A suspension rocker on our delivery robot needs an upper stop, and the sprung seat under its tip needs something to hold it down. One part on the end of the guide rod should do both.

The rod is upright, 10 mm across, with an M6 thread 15 mm deep in its top end; measure from that end face. The seat's flat top, 20 mm across with a 10.24 mm bore, must be held 23.5 mm below it against 42 N.

The rocker's tip is 8 mm thick and rests 0.5 mm above the seat. The rod passes through its slot, 14 mm wide and 21 mm long. The tip must rise 14 mm before it meets a rubber buffer, 22 mm outside, 12.7 mm bore and 24 mm long, which this part carries. It then pushes up with about 110 N.

Quantity: 6,000 a year.

The part is a sleeve with a flange. The sleeve's length is a sum: 0.5 gap + 8 tip + 14 rise + 24 buffer = 46.5 mm.

At 13 mm outside it clears the slot by 0.5 mm a side and grips the 12.7 mm buffer. A 10.2 mm socket, 23.5 mm deep, bottoms on the rod's end, so one turned depth sets the seat's height and no adjustment is needed. The wall there is 1.4 mm. The seat's 42 N on that ring of 51 mm² is under 1 MPa, so aluminium is ample.

Above the socket a 6.6 mm hole passes an M6 screw, which takes the tip's 110 N and the seat's 42 N together, 152 N. The flange, 24 mm across and 4 mm thick, backs the whole buffer.

Everything is round about one axis, so it is turned from bar; only the screw's seat needs a second chucking. Chamfers of 0.3 mm break the sleeve's lower edges, where it stands on the seat.

The model, in build123d:

```python
"""Spring cap. Sits over the rod's end. Its sleeve passes through the arm's tip and holds the spring seat down; its flange backs the upper buffer.
Z = 0 is the sleeve's lower end, on the seat; Z points up, and the rod's end face is at Z = 23.5."""

from build123d import *

WHEEL_D = 140
AXLE_Z = WHEEL_D / 2
ROD_D = 10
ROD_TOP = 95
TIP_Z, TIP_T, TIP_GAP, TIP_RISE = 10, 8, 0.5, 14  # the tip's top over the axle, its thickness, its gap to the spring seat, and its way to the upper buffer
SLEEVE_D = 13
BUFFER_D = 22
BUFFER_L = 24
CAP_T = 4
SEAT_Z = AXLE_Z + TIP_Z - TIP_T - TIP_GAP


def turned(*outline):
    """A round part from its (radius, z) outline."""
    with BuildPart() as part:
        with BuildSketch(Plane.XZ):
            with BuildLine():
                Polyline(*outline, close=True)
            make_face()
        revolve(axis=Axis.Z)
    return part.part


CAP_D, CAP_L, CAP_SOCKET, CAP_CHAMFER = BUFFER_D + 2, TIP_GAP + TIP_T + TIP_RISE + BUFFER_L, ROD_TOP - SEAT_Z, 0.3

r, fit, edge = SLEEVE_D / 2, ROD_D / 2 + 0.1, CAP_CHAMFER

result = turned((fit, edge), (fit + edge, 0), (r - edge, 0), (r, edge), (r, CAP_L), (CAP_D / 2, CAP_L), (CAP_D / 2, CAP_L + CAP_T), (3.3, CAP_L + CAP_T),
              (3.3, CAP_SOCKET), (fit, CAP_SOCKET))
```
